The dial on our stepper pipette shows only a setting from 1 to 5. What dose that means depends on which of seven syringe sizes is fitted, so the user needs a table on the instrument itself. Please design the piece that carries it, for the back of the grip.

The grip's back is a half cylinder of 13 mm radius, which runs into a flat flank on each side, at least 12 mm long. Measured from the grip's foot, the smooth zone starts at 14 mm, where a collar ends, and stops at 55.5 mm, where the first grip rib begins.

Gloved hands rub over it all day. It is wiped with mild detergent, may be splashed with ethanol, and works at 4 to 40 °C. It carries no other load. We need 10,000 a year.

A table on a curved grip has to follow the curve and add almost nothing to it. I use clear self-adhesive polyester film, 0.2 mm thick with its print and adhesive, cut on a steel-rule die. Polyester withstands water, detergent and ethanol. Ink on its outer face would not: gloves and ethanol would wear the table away. So the table is printed in reverse on the film's underside, with a ground colour and then the adhesive behind it, and the film itself takes the rubbing. Film of 0.125 mm, 0.02 mm of ink and 0.05 mm of adhesive make 0.195 mm, within the 0.2 mm. The program draws these layers as one blank sheet.

The film is 35.5 mm high and sits from 15 to 50.5 mm above the foot. That leaves 1 mm to the collar and 5 mm to the first rib, so neither edge has to climb a step. A heading and seven syringe sizes make eight lines, and 35.5 / 8 gives each 4.4 mm.

It wraps the whole half cylinder and runs 3 mm onto each flank, about 47 mm in all. Bent film tries to spring flat. With its ends on flat wall, the last 3 mm of adhesive lies beyond the bend and holds the end down. The corners are rounded to 1.5 mm, since a sharp corner is the first place a glove would lift.

CAD program (build123d, mm):

```python
"""Volume chart, as it lies on the grip. Z = 0 is its lower edge, 15 mm above the grip's foot; X = 0 is its outer face at the very back, and +X points to the grip's front."""

from build123d import *

BACK_X = -2.5
HALF = 13
FRONT = 20
GRIP = (BACK_X - HALF, HALF, FRONT, HALF, 3)
CHART_HEIGHT = 35.5
CHART_END = 0.5
CHART_CORNER = 1.5
CHART_THICK = 0.2  # clear film, the print on its underside and the adhesive

with BuildPart() as chart:
    with BuildSketch():
        SlotOverall(4 * HALF, 2 * (HALF + CHART_THICK), align=(Align.MIN, Align.CENTER))
        with Locations((CHART_THICK, 0)):
            SlotOverall(4 * HALF, 2 * HALF, align=(Align.MIN, Align.CENTER), mode=Mode.SUBTRACT)
    extrude(amount=CHART_HEIGHT)
    with BuildSketch(Plane.XZ):
        with Locations((CHART_END - GRIP[0] + CHART_THICK, 0)):
            RectangleRounded(2 * HALF, CHART_HEIGHT, CHART_CORNER, align=(Align.MAX, Align.MIN))
    extrude(amount=2 * HALF, both=True, mode=Mode.INTERSECT)

result = chart.part
```
